- Watertight housing for a survey boat's control board, satellite receiver, radio modem and echo sounder.
- Datum: centre of the box's underside; x to starboard, y forward.
- Stands on four rubber mounts with M4 threads, at x ±71, y ±30.
- Board: 104 × 108 × 1.6 mm, holes for M3 at 94 × 98 mm.
- Three modules, 10 mm high, hang from a flat lid. Cables need about 30 mm between them and the board.
- The lid lies on 2 mm foam, which seals best squeezed to 1.25.
- Aft side: six M12 × 1 sockets, 12 mm proud; their plugs, 14.8 mm across, are turned by hand.
- Starboard side: four coaxial sockets, thread 1/4-36, 18 mm proud.
- Must lift out, sockets included, through a hatchway of 164 × 156 mm with corners of 32 mm radius.
- IP67; shaken by waves.
- 150 a year.

The hatchway fixes the size. A body of 124 × 140 × 50 mm, with ears for the mounts and all sockets fitted, takes 157 × 152 mm and passes. Held midway, its body clears the hatchway's round corners by 1.3 mm.

Ten threaded ports and a flat sealing rim call for accurate metal. A die-casting tool doesn't pay at 150 a year, so I mill the box from 6061 bar. Its floor and walls are one piece, so only the lid and the ports need seals.

Most walls are 3.5 mm, which gives the coaxial threads five turns. The aft wall is 6 mm, for six turns of M12 × 1. Its sockets stand in two rows of three, 38 mm apart along each row, so fingers have 23 mm between the plugs of a row.

The floor is 3 mm. Corner ledges at 9 mm carry the board and keep its underside clear. Six blind M3 threads hold the lid. Round each stands a stop 1.25 mm high, so the foam gets its right squeeze however hard the screws are turned. The ears lie outside the sealed room, so the mounts' screws don't pierce it.

The model, in CadQuery:

```python
"""Control box. A stop round each of the lid's screws sets the gasket's squeeze."""

import math
import cadquery as cq

PITCH = {2: 0.4, 2.5: 0.45, 3: 0.5, 4: 0.7, 6: 1.0}
CLEAR = {2: 2.4, 3: 3.4, 4: 4.5, 6: 6.6, 12: 12.3, 16: 16.3, 20: 20.3}
SQUEEZED = 1.25
BOX = (124, 140, 50)
BOX_R = 8
BOX_FLOOR = 3
BOX_LEDGE = 9
BOX_WALL = 3.5
BOX_AFT_WALL = 6
BOX_EAR = 15
POCKET_R = 7
DAMPERS = [(x, y) for y in (-30, 30) for x in (-71, 71)]
LID_SCREWS = [(x * side, y) for side in (-1, 1) for x, y in ((56, -64), (57.5, 0), (56, 64))]
BOARD_Y = 1
BOARD_HOLES = [(x, BOARD_Y + y) for y in (-49, 49) for x in (-47, 47)]
SOCKETS = {"power": (-38, 21), "button": (0, 21), "starboard harness": (38, 21), "port harness": (-38, 39), "camera": (0, 39), "transducer": (38, 39)}  # x, z in the aft wall
COAX = {"aft satellite": -40, "port radio": -20, "starboard radio": 20, "fore satellite": 40}  # y in the starboard wall; SMA
COAX_Z = 40
COAX_THREAD = 6.35
LID_Z = BOX[2] + SQUEEZED


def outline(corners):
    """A closed outline from corners (u, v, radius), drawn anticlockwise."""
    spots = [cq.Vector(u, v) for u, v, _ in corners]
    path = cq.Workplane("XY")
    for k, (_, _, radius) in enumerate(corners):
        spot = spots[k]
        a = (spot - spots[k - 1]).normalized()
        b = (spots[(k + 1) % len(spots)] - spot).normalized()
        half = a.getAngle(b) / 2
        reach = radius * math.tan(half)
        start, end = spot - a * reach, spot + b * reach
        middle = spot + (b - a).normalized() * (radius / math.cos(half) - radius)
        path = path.lineTo(start.x, start.y) if k else path.moveTo(start.x, start.y)
        path = path.threePointArc((middle.x, middle.y), (end.x, end.y))
    return path.close()


def both_sides(half):
    return [*half, *((-u, v, r) for u, v, r in reversed(half))]


def tapped(d, depth):
    """A blind tapped hole down from z = 0: thread, two pitches of tap drill, and the drill's point."""
    core, floor = (d - PITCH[d]) / 2, -depth - 2 * PITCH[d]
    return (
        cq.Workplane("XZ")
        .polyline([(0, floor - 0.6 * core), (core, floor), (core, -depth), (d / 2, -depth), (d / 2, 1), (0, 1)])
        .close()
        .revolve(360, (0, 0, 0), (0, 1, 0))
        .val()
    )


BOX_THREAD, BOSS_THREAD, LID_STOP_D = 7, 5.5, 5


def box_pocket(low=False):
    """The room in the box, with lugs for the lid's screws; low down it leaves the corners that carry the board."""
    x, aft, fore = BOX[0] / 2 - BOX_WALL, BOX_AFT_WALL - BOX[1] / 2, BOX[1] / 2 - BOX_WALL
    lug = [(x, -14, POCKET_R), (x - 6, -4, 6), (x - 6, 4, 6), (x, 14, POCKET_R)]
    if low:
        (_, y0), (seat, y1) = BOARD_HOLES[0], BOARD_HOLES[-1]
        return outline(both_sides([(seat - 4, aft, POCKET_R), (seat - 4, y0 + 4, 4), (x, y0 + 4, POCKET_R), *lug, (x, y1 - 4, POCKET_R), (seat - 4, y1 - 4, 4), (seat - 4, fore, POCKET_R)]))
    return outline(both_sides([(x - 10, aft, POCKET_R), (x, aft + 10, POCKET_R), *lug, (x, fore - 12.5, POCKET_R), (x - 12.5, fore, POCKET_R)]))


def box_ears():
    x, y, ear = BOX[0] / 2, BOX[1] / 2, DAMPERS[-1][1] + 10
    side = [(x + BOX_EAR, ear, BOX_R), (x, ear + 16, 11), (x, y, BOX_R)]
    return outline(both_sides([*((u, -v, r) for u, v, r in side[::-1]), *side]))


p = (
    cq.Workplane("XY")
    .box(*BOX, centered=(True, True, False))
    .edges("|Z")
    .fillet(BOX_R)
    .union(box_ears().extrude(BOX_FLOOR))
)
for z, low in ((BOX_LEDGE, False), (BOX_FLOOR, True)):
    p = p.cut(box_pocket(low).extrude(BOX[2]).translate((0, 0, z)))

lid_thread = tapped(3, BOX_THREAD)
boss_thread = tapped(3, BOSS_THREAD)

result = (
    p.copyWorkplane(cq.Workplane("XY", origin=(0, 0, BOX[2])))
    .pushPoints(LID_SCREWS)
    .circle(LID_STOP_D / 2)
    .extrude(SQUEEZED)
    .copyWorkplane(cq.Workplane("XY", origin=(0, 0, LID_Z)))
    .pushPoints(LID_SCREWS)
    .cutEach(lambda loc: lid_thread.moved(loc), True)
    .copyWorkplane(cq.Workplane("XY", origin=(0, 0, BOX_LEDGE)))
    .pushPoints(BOARD_HOLES)
    .cutEach(lambda loc: boss_thread.moved(loc), True)
    .copyWorkplane(cq.Workplane("XY", origin=(0, 0, BOX_FLOOR)))
    .pushPoints(DAMPERS)
    .hole(CLEAR[4])
    .copyWorkplane(cq.Workplane("XZ", origin=(0, -BOX[1] / 2, 0)))
    .pushPoints(list(SOCKETS.values()))
    .hole(12, BOX_AFT_WALL + 1)
    .copyWorkplane(cq.Workplane("YZ", origin=(BOX[0] / 2, 0, 0)))
    .pushPoints([(y, COAX_Z) for y in COAX.values()])
    .hole(COAX_THREAD, BOX_WALL + 1)
)
```
